On a concrete saw, seven V-belts turn a pulley low down at the front left corner, and this piece shields them where they run below the frame. Take the pulley's axis as datum: its radius is 48 mm. The frame's upright mounting face is 66 mm ahead of it, with two M10 threads 37 mm apart and 37 mm above it; the same bolts hold the belt guard's foot. At full cutting depth the saw tilts 13.5° nose down and the axis is 60 mm above the floor. The piece meets slurry, stones and knocks, and its height should be adjustable. The yearly need is 150.

At full depth less than 13 mm is left between the pulley and the floor, too little for a 6 mm plate with safe room on both sides, so the shield covers the front alone. An upright plate carried straight down as far would come within 2 mm of the floor, so the lower 34 mm turns back by 40°, toward the pulley. It clears the belts by about 13 mm, and still by nearly 8 mm at its highest setting. At full depth its tip is about 6 mm above the floor. The tip ends about 46 mm ahead of the pulley's axis, and the underside stays open: a warning sign on the belt guard must tell people to cut the power before they reach beneath.

It is 6 mm S235, stiff enough to stand knocks without a rib, laser-cut, bent once at 8 mm inside radius and powder coated. The width is 103 mm, which covers all seven belts and leaves 2 mm to the frame's front lip; with 25 mm less on the inner side, the inner two belts would run open beside it.

Two upright slots, 11 mm wide with 22 mm between end centres, let it move 8 mm up or 14 mm down. Lowered by more than about 6 mm, it would touch the floor at full depth, so the low settings suit shallow cuts only.

The model, in CadQuery:

```python
"""Belt protector, drawn in its place on the saw.

x runs forward from the rear axle, y to the left from the saw's middle, z up from the floor.
The pulley's axis lies at x = 720, z = 231.4.
"""

from math import cos, radians, sin, tan
import cadquery as cq


def polar(r, angle, start=(0, 0)):
    return start[0] + r * cos(radians(angle)), start[1] + r * sin(radians(angle))


PLATE = 6
PLATE_R = 8
CLEAR = {6: 6.6, 8: 9, 10: 11, 12: 13.5, 14: 15.5}
DECK = 305
HALF = 347
FRONT = 792
UNDER = DECK - PLATE
PROTECTOR_BOLTS = [(285, 268), (322, 268)]
WIDTH = 103  # covers all seven belts, and ends 2 mm from the frame's front lip

knee = (FRONT, 214)
toe = polar(34, 230, knee)
inner_knee = (FRONT - PLATE, knee[1] + PLATE * tan(radians(20)))

# bent sheet
p = (
    cq.Workplane("XZ", origin=(0, HALF - 4, 0))
    .polyline([
        toe,
        knee,
        (FRONT, UNDER),
        (FRONT - PLATE, UNDER),
        inner_knee,
        polar(PLATE, 140, toe),
    ])
    .close()
    .extrude(WIDTH)
)
middle = HALF - 4 - WIDTH / 2
p = p.edges(cq.selectors.NearestToPointSelector((knee[0], middle, knee[1]))).fillet(PLATE_R + PLATE)
p = p.edges(cq.selectors.NearestToPointSelector((inner_knee[0], middle, inner_knee[1]))).fillet(PLATE_R)

# upright slots for the bolts
slots = (
    cq.Workplane("YZ", origin=(FRONT, 0, 0))
    .pushPoints([(y, z + 3) for y, z in PROTECTOR_BOLTS])
    .slot2D(22 + CLEAR[10], CLEAR[10], 90)
    .extrude(-PLATE)
)

result = p.cut(slots)
```
